Between a mower motor's shaft and its plastic blade disc sits this hub, two to a robot and 6,000 a year, turning at 3,000 rpm in wet grass with up to 1.2 N m. Heights are from the underside of the disc's rim: the 10 mm shaft has a flat on one side and ends at 9 mm with an M5 thread, for a screw with a 15 mm washer; the disc's middle lies from 10 to 13.5 mm, with a 16.2 mm bore and three 5.5 mm holes at radius 16. A guard plate with a 48 mm hole lies from 18 to 20 mm and is fitted after the hub, and the motor's housing begins at 31 mm.

The hub must run true and let the disc come off while it stays on the shaft itself. Turning gives bore, spigot and face a common axis, and 6061 aluminium, anodised, is light and stands wet grass.

From below, a 16 mm spigot centres the disc. It is 4.5 mm long and passes 1 mm beyond the disc, so the shaft screw's washer bears on metal and never squeezes the plastic.

The flange is 44 mm across, which leaves 2 mm all round in the guard's hole. Its 6 mm thickness takes three M5 threads at radius 16. At 1.2 N m each screw carries only 1.2 / 0.016 / 3 = 25 N.

Above it a 22 mm neck has 6 mm of wall for an M4 set screw, which presses on the shaft's flat. The screw sits at 23.5 mm, above the guard, and is tightened before the guard goes on. The neck ends at 28 mm, 3 mm short of the housing.

The model, in FreeCAD:

```python
"""Disc hub."""

import FreeCAD as App
import Part
from FreeCAD import Vector
from math import cos, radians, sin

X = Vector(1, 0, 0)
Z = Vector(0, 0, 1)


def rod(d, start, way, length):
    """A cylinder from a point along a direction."""
    return Part.makeCylinder(d / 2, length, Vector(*start), way)


def turned(*steps, bore=0, start=0, edge=0.5):
    """A round piece along Z from (diameter, length) steps, with its two ends chamfered."""
    line, z = [], start
    for d, length in steps:
        line += [(d / 2, z), (d / 2, z + length)]
        z += length
    if edge:
        line = [(line[0][0] - edge, start), (line[0][0], start + edge), *line[1:-1], (line[-1][0], z - edge), (line[-1][0] - edge, z)]
    return spun([(bore / 2, start), *line, (bore / 2, z)])


def spun(section):
    """(radius, z) corners revolved about Z."""
    points = [Vector(r, 0, z) for r, z in section]
    face = Part.Face(Part.makePolygon(points + points[:1]))
    return face.revolve(Vector(0, 0, 0), Z, 360)


DISC_BOLT_R = 16
DISC_HUB, DISC_HUB_BORE, SET_SCREW_Z = [(16, 4.5), (44, 6), (22, 8.5)], 10.02, 23.5

hub = turned(*DISC_HUB, bore=DISC_HUB_BORE, start=9)
holes = [
    rod(5, (DISC_BOLT_R * cos(radians(a)), DISC_BOLT_R * sin(radians(a)), 0), Z, 40)
    for a in (60, 180, 300)
]
hub = hub.cut(holes)
hub = hub.cut(rod(4, (0, 0, SET_SCREW_Z), X, 12))

result = hub
Part.show(result)
```
